Inside a dispensing machine, a bare frame post stands at the right rear of the work space, in the operator's view. We need a trim piece over its front face.

- The post is 38 mm square. Datum: the lowest of three M5 threads in its front face, 11 mm from the post's axis toward the machine's middle.
- The other two threads are 282 and 486 mm above it.
- The work deck is 44 mm below the datum, and a frame tube crosses 508 mm above it.
- The moving beam can come within 17.8 mm of the post's face.
- A fixed upright cover sheet ends 2.9 mm in front of the post's face, 15 mm outward of the datum. It reaches from the deck to 109 mm above the datum.
- The trim piece hides the full width of the post and can be shifted sideways when fitted.
- It is wiped clean and carries no load.
- 300 a year.

With no load to carry, this is a cover strip of 1.21 mm DC01, laser-cut, folded once and powder coated. It is 523 mm high, from 16 mm below the lowest screw to just under the crossing tube, and 45 mm wide over a 38 mm post.

A flat strip that long would rattle and show every dent, so the outer edge is folded forward. The fold is 14.8 mm deep overall. The beam stops 17.8 mm from the post, which leaves 3 mm, so it can't be much deeper. The flat of the strip passes 1.7 mm behind the fixed cover sheet, and the fold stands outward of it.

Three level slots, 15.5 x 5.5 mm, take the M5 screws and let the strip move 10 mm sideways. It is 7 mm wider than the post, so only 7 mm of that shift keeps the post hidden. The two free corners on the inner edge have an 8 mm radius, because a hand with a cloth meets them. The fold's front edge stands 13.6 mm ahead of the strip's face and meets that hand first, so its two corners have the same 8 mm radius; square, they would be the sharpest points in the hand's way. All cut edges, the slots' too, are broken by 0.3 mm ahead of coating.

The part in build123d (millimetres):

```python
"""Right rear cheek.

The origin lies on the post's front face, level with the strip's lower end and in line with its inner edge:
9 mm from the datum thread toward the machine's middle, and 16 mm below it. z points up, and -y to the operator.
"""

from build123d import *

RIGHT = (1, 0, 0)
FRONT = (0, -1, 0)
CUT = Mode.SUBTRACT


def span(size, middle=0):
    return (middle - size / 2, middle + size / 2)


THIN = 1.21
BEND_R = 1.6
EDGE_BREAK = 0.3  # on all cut edges, ahead of coating
TUBE = 38.1
TOP_Z = 842
CHEEK_TOP = TOP_Z - TUBE / 2 - 2
REAR_CHEEK_X, REAR_CHEEK_W, REAR_CHEEK_Z, KEYHOLE_X, KEYHOLE_Z = 241, 45, 298, 250, (314, 596, 800)
CLEARANCE = {3: 3.4, 4: 4.5, 5: 5.5, 6: 6.6}


def raised(sketch, limits, plane=Plane.XY, mode=Mode.ADD):
    """A sketch extruded between two heights over a plane."""
    extrude(sketch.moved(plane.offset(min(limits)).location), abs(limits[1] - limits[0]), dir=plane.z_dir, mode=mode)


def outline(*points):
    """A polygon of (x, y), or (x, y, corner radius)."""
    with BuildSketch(mode=Mode.PRIVATE) as sketch:
        Polygon(*[p[:2] for p in points], align=None)
        for x, y, r in (p for p in points if len(p) > 2):
            fillet(sketch.vertices().sort_by_distance((x, y, 0))[0], r)
    return sketch.sketch


def slots(length, w, points, angle=0):
    with BuildSketch(mode=Mode.PRIVATE) as sketch:
        with Locations(*points):
            SlotOverall(length, w, rotation=angle)
    return sketch.sketch


def bend_section(t, leg, angle=90, r=BEND_R, start=0):
    """Sheet that leaves y = 0 to t at x = start, turns toward +y and runs on by leg."""
    with BuildSketch(mode=Mode.PRIVATE) as sketch:
        with BuildLine():
            inner, outer = (CenterArc((start, r + t), radius, -90, angle) for radius in (r, r + t))
            Polyline(inner @ 1, inner @ 1 + (inner % 1) * leg, outer @ 1 + (outer % 1) * leg, outer @ 1)
            Polyline(inner @ 0, *([(0, t), (0, 0)] if start else []), outer @ 0)
        make_face()
    return sketch.sketch


def flange(middle, out, up, length, t, leg, angle=90, r=BEND_R):
    """A bend and its leg, on the sheet's edge whose outer side has its middle there."""
    raised(bend_section(t, leg, angle, r), span(length), Plane(middle, x_dir=out, z_dir=Vector(out).cross(Vector(up))))


high, flat = CHEEK_TOP - REAR_CHEEK_Z, REAR_CHEEK_W - BEND_R - THIN
with BuildPart() as cheek:
    raised(outline((0, 0, 8), (flat, 0), (flat, high), (0, high, 8)), (0, THIN), Plane.XZ)
    flange((flat, 0, high / 2), RIGHT, FRONT, high, THIN, 12)
    fillet(cheek.edges().filter_by(Axis.X).group_by(Axis.Y)[0], 8)  # the fold's front corners
    raised(slots(15.5, CLEARANCE[5], [(KEYHOLE_X - REAR_CHEEK_X + 4, z - REAR_CHEEK_Z) for z in KEYHOLE_Z]), (0, THIN), Plane.XZ, CUT)
    chamfer([edge for edge in cheek.edges() if THIN + 0.1 < edge.length < high - 0.1], EDGE_BREAK)  # leaves out the lines across the sheet's thickness and along the bend

result = cheek.part
```
